- A round guide on which the body of a glazing machine moves 100 mm to each side of its front axle.
- Datum: middle of the bar's length.
- Held at both ends in upright plates, whose inner faces are 205 mm and outer faces 220 mm from the datum. Their holes are 40.5 mm.
- Each end is closed by a 48 mm cap, 8 mm thick, with two countersunk 8.5 mm holes 20 mm apart. The cap must clamp on the plate.
- Runs in two PTFE-lined bushes of 40 mm bore, 30 mm long, 166 mm apart between centres, with rubber wipers outside them.
- Worst load: 10 kN across the bar, shared by the bushes.
- Rain, cement dust and long standstill; no greasing.
- 240 a year.

PTFE linings and wiper lips need a hard, smooth surface that doesn't rust. I saw hardened shafting to length, grind it to 39.92 mm and hard-chrome it 0.015 mm thick. That finishes it at 39.95, with 0.05 mm of play in the bushes.

Each bush presses 5 kN. Bending peaks with the body about 40 mm off centre: 4.0 kN at one plate x 163 mm = 652 Nm, or about 104 MPa in a 40 mm bar, so strength is no worry.

The bar is 439 mm long, which leaves 0.5 mm under each cap, so that the caps can pull down on the plates. At 440 mm it would be flush with the plates' outer faces, and that is too long: if the bar stands out by even 0.1 mm, a cap clamps on the bar and not on the plate, and the bar is loose in its 40.5 mm hole. Each end has two M8 threads, 18 mm deep and 20 mm apart. One central screw would let a cap turn and work loose; two can't. There is no shoulder or groove, so the bar slides in from the side through one plate, the bushes and the other plate. Sharp ends would cut the wiper lips and scrape the PTFE on the way in, so each end has a lead-in 3 mm long at 20 degrees, down to 37.7 mm, with its edges rounded to 1 mm. It is ground before the bar is chromed. Behind it, 11.5 mm of the full diameter still lies in each plate.

CAD program (FreeCAD, mm):

```python
"""Slide bar."""

import FreeCAD as App
import Part
from FreeCAD import Vector

Z = Vector(0, 0, 1)
SIDES = (-1, 1)  # left, right
G18, G14 = 9.73, 13.16  # pipe threads G1/8 and G1/4, ISO 228
PITCH = {4: 0.7, 5: 0.8, 6: 1, 8: 1.25, G18: 0.907, 10: 1.5, 12: 1.75, G14: 1.337, 16: 2, 20: 1.5, 22: 1.5, 30: 1.5, 40: 1.5}
RUN = 0.05
SADDLE_Y = 212.5
CARRIER_T = 15
BAR_D = 40
CARRIER_Y = SADDLE_Y - CARRIER_T / 2
CHROME = 0.015
CAP_SCREW_X = 10
CAP_GAP = 0.5  # the bar ends this far under each cap, so that the cap clamps on the plate
LEAD_IN = (3, 1.1, 1)  # length, depth at the bar's end (20 degrees), and radius of its edges


def drill(shape, diameter, depth, *places, tip=False):
    """Holes against the way of each place (point, way); with `tip` they end in the drill's point."""
    r = diameter / 2
    for point, way in places:
        tool = Part.makeCylinder(r, depth, point, way * -1)
        if tip:
            tool = tool.fuse(Part.makeCone(r, 0, 0.6 * r, point - way * depth, way * -1))
        shape = shape.cut(tool)
    return shape


def tapped(shape, size, depth, *places):
    """Blind threads, drilled three pitches deeper."""
    shape = drill(shape, size, depth, *places)
    return drill(shape, core(size), depth + 3 * PITCH[size], *places, tip=True)


def core(size):
    return round((size - PITCH[size]) * 20) / 20


length = 2 * (CARRIER_Y + CARRIER_T - CAP_GAP)
half, radius = length / 2, (BAR_D - RUN) / 2 - CHROME  # as ground, before the chrome
lead, depth, edge = LEAD_IN

part = Part.makeCylinder(radius, length - 2 * lead, Vector(0, 0, lead - half))
part = part.multiFuse([Part.makeCone(radius, radius - depth, lead, Z * (end * (half - lead)), Z * end) for end in SIDES])
part = part.makeFillet(edge, [e for e in part.Edges if isinstance(e.Curve, Part.Circle)])
part = tapped(part, 8, 18, *[(Vector(s * CAP_SCREW_X, 0, end * length / 2), Z * end) for end in SIDES for s in SIDES])

result = part
Part.show(result)
```
